- Arm from the back of a vertical slide to the moving end of a drag chain, which it pulls along over the beam.
- Needed: 200 a year.
- Datum: the slide's centreline, its back face, and the underside of the chain's end link.
- Slide: 40 mm wide, its top end 20 mm below the datum height. Two slots for M5 nuts at 12 mm either side of the centreline; they are free down to 95 mm below the datum height, where another plate begins.
- Chain: two M3 screws from above, 102 and 116 mm behind the slide's back, 23 mm left of the centreline.
- A connector box, 66 x 30 mm, with two M3 screws 55 mm apart, rides on the arm.
- Load: a push of 150 N at the far edge, within 0.6 of yield. Chain forces are far smaller.
- Dry, indoors.

The arm is an angle with a long reach, so the push at its end decides the sheet. It is 6.35 mm 5052-H32, laser cut, bent once and powder coated.

The flange hangs 80 mm down the slide's back, which keeps it off the plate below. Its four M5 screws sit 35 and 70 mm down, both rows below the slide's top end. The floor reaches back 129 mm, 13 mm past the last chain screw.

The weakest place is the flange at the upper screws, where two 5.5 mm holes leave 29 mm of its 40 mm. There 150 N x 126 mm = 18.9 N m on 195 mm³ gives 97 MPa, half of the 193 MPa yield. In 3 mm sheet the same place would see over 400 MPa.

The arm stays 40 mm wide under the connector box and widens by 11 mm to the left only over its last 41 mm, where the chain's screws are. At this thickness the M3 threads are tapped straight into the sheet.

CAD program (build123d, mm):

```python
"""Y chain bracket."""

from collections import namedtuple
from build123d import *

CLEAR = {3: 3.4, 4: 4.5, 5: 5.5, 8: 9}
Sheet = namedtuple("Sheet", "material t bend_r")
ARM_SHEET = Sheet("aluminium 5052-H32", 6.35, 10)
SHEET_R = 3
SLOT_OFF = 12  # the slide's two slots lie this far from its centreline
Y_AT = 48
BEAM_BACK = 637
CAR_TOP = 67
PLATE_T = 8
Z_BACK = BEAM_BACK - CAR_TOP - PLATE_T
LINK_P = 22
LINK_SCREWS = (-7, 7)
Y_CHAIN_Y = 671
Y_CHAIN_ENDS = (640, 14)
HUB_AT = 51
HUB_SCREWS = (-27.5, 27.5)
Shelf = namedtuple("Shelf", "sheet drop reach lip span notches flange_holes floor_holes")


def link_holes(d, x, y):
    """The chain's two screw holes, either side of (x, y); d is 3 for M3 threads tapped into the sheet."""
    return [(d, x + off, y) for off in LINK_SCREWS]


Y_ARM = Shelf(ARM_SHEET, 80, 129, 0, (-20, 31), [(88, 20, 31)], [(CLEAR[5], y, z) for y in (-SLOT_OFF, SLOT_OFF) for z in (-70, -35)],
              link_holes(3, Y_CHAIN_Y - Z_BACK, Y_AT - Y_CHAIN_ENDS[1] - LINK_P / 2) + [(3, HUB_AT + x, 0) for x in HUB_SCREWS])
DOWN = (Align.CENTER, Align.CENTER, Align.MAX)
X, Y, Z = Vector(1, 0, 0), Vector(0, 1, 0), Vector(0, 0, 1)


def facing(point, way, across=None):
    """The place at point whose z points along way."""
    return Plane(point, x_dir=across, z_dir=way).location


def block(xs, ys, zs, mode=Mode.ADD):
    with Locations((min(xs), min(ys), min(zs))):
        Box(*(abs(b - a) for a, b in (xs, ys, zs)), align=Align.MIN, mode=mode)


def drilled(points, way, d, depth):
    """Holes into a face that looks along way."""
    with Locations(*(facing(p, way) for p in points)):
        Cylinder(d / 2, depth, align=DOWN, mode=Mode.SUBTRACT)


def bent(line, sheet, span):
    """Sheet whose middle line runs through (x, z), from y0 to y1."""
    with BuildPart() as part:
        with BuildSketch(Plane.XZ.offset(-span[1])):
            with BuildLine():
                FilletPolyline(*line, radius=sheet.bend_r + sheet.t / 2)
            trace(line_width=sheet.t)
        extrude(amount=span[1] - span[0], dir=-Y)
    return part.part


def sheet_corners(part, thickness):
    """The edges through the sheet at the blank's corners."""
    bends = [e for face in part.faces().filter_by(GeomType.CYLINDER) for e in face.edges()]
    return [e for e in part.edges().filter_by(GeomType.LINE) if abs(e.length - thickness) < 0.001 and e not in bends]


def shelf_line(shelf):
    half = shelf.sheet.t / 2
    line = [(half, -shelf.drop), (half, -half), (shelf.reach, -half)]
    return line + [(shelf.reach, shelf.lip)] * bool(shelf.lip)


shelf = Y_ARM

with BuildPart() as part:
    add(bent(shelf_line(shelf), shelf.sheet, shelf.span))
    for x, *ys in shelf.notches:
        block((0, x), ys, (-shelf.drop, 0), Mode.SUBTRACT)
    fillet(sheet_corners(part, shelf.sheet.t), SHEET_R)
    for d, y, z in shelf.flange_holes:
        drilled([(shelf.sheet.t, y, z)], X, d, shelf.sheet.t)
    for d, x, y in shelf.floor_holes:
        drilled([(x, y, 0)], Z, d, shelf.sheet.t)

result = part.part
```
